What touches the workpiece in our robot hand is a replaceable pad on the end of each metal finger. The finger ends in a blade 15.9 mm wide and 7 mm thick, with square corners. Its last 15 mm are free for the pad. With the hand closed, each blade's inner face stands 2 mm from the middle plane, and there the two pads must just meet.

Grip force is 70 N continuously and 140 N at peak, square to the pad. Parts may be smooth, oily or have edges. Users change worn pads themselves, without tools or glue, yet a pad must not slip off when a part is pulled out of the grip. Plan for 4,000 a year plus spares.

The pad has to grip both the part and its own finger. A closed sleeve of NBR does both as long as no oil gets between it and the blade, and this rubber withstands oil.

Its pocket is 15.6 x 6.6 mm and 15 mm deep, smaller than the blade. Round the blade the rubber stretches by (15.9 + 7) / (15.6 + 6.6), about 3%. In NBR of 60 Shore A (about 3.6 MPa) that puts 3.6 x 0.03 x 2 x 15 = 3.2 N of tension in the walls. It presses on the blade's four corners with 4 x 1.41 x 3.2 = 18 N in all, and at a friction of 0.5 holds about 9 N, so a user can still pull the pad off.

A part pulled out at peak force drags the pad with 0.5 x 140 = 70 N. The same 140 N presses the pad on its blade, which then holds 70 + 9 = 79 N. The margin is small: a part whose edges bite into the rubber can drag harder and must be tried. With oil under the pad, at a friction of 0.2, the blade holds only 0.2 x (140 + 18) = 32 N and the pad can slip off. The user must wipe the blade clean before a new pad goes on, but oily parts can still wet it in use, so the pad as drawn misses this need. It must get a rib 2 mm high and 4 mm wide across the inside of its gripping wall, and the blade a groove to match. The rib takes the missing 70 - 32 = 38 N with 38 / (15.6 x 4) = 0.6 MPa of shear, and the grip itself keeps it in the groove. To pass the blade, the pad then stretches by (15.9 + 7) / (15.6 + 4.6), about 13%, which a hand can do and which also lets it off its core. A pull at peak force on an oiled blade must still prove it.

The walls on the gripping sides are 2.2 mm as moulded. The thicker blade pushes them out to a total of about 11.3 mm, so the pads meet with a slight squeeze. The end is 2 mm thick and protects the blade's tip.

Outside, the pad measures 19 x 11 x 17 mm. Inside the rounded edges its face is flat over 16 x 16 mm, and at peak force carries about 140 / (16 x 16) = 0.55 MPa. The long edges have a radius of 1.5 mm and the end 1 mm, so they do not tear on sharp parts. The shape has no undercut and comes straight off its core.

The model, in FreeCAD:

```python
"""Fingertip. z = 0 is its mouth. It is stretched over the finger."""

import FreeCAD as App
import Part
from FreeCAD import Vector


class FINGER:
    width = 16
    tip = (95, 112)
    pad = 11
    skin = 2
    stretch = 0.4


f, length = FINGER, FINGER.tip[1] - FINGER.tip[0]

x, y = f.width + 3, f.pad
tip = Part.makeBox(x, y, length, Vector(-x / 2, -y / 2, 0))
tip = tip.makeFillet(1.5, [e for e in tip.Edges if e.BoundBox.ZLength > length / 2])
tip = tip.makeFillet(1, [e for e in tip.Edges if e.CenterOfMass.z > length - 0.01])

x, y = f.width - f.stretch, f.pad - 2 * f.skin - f.stretch
tip = tip.cut(Part.makeBox(x, y, length - f.skin, Vector(-x / 2, -y / 2, 0)))

result = tip
Part.show(result)
```
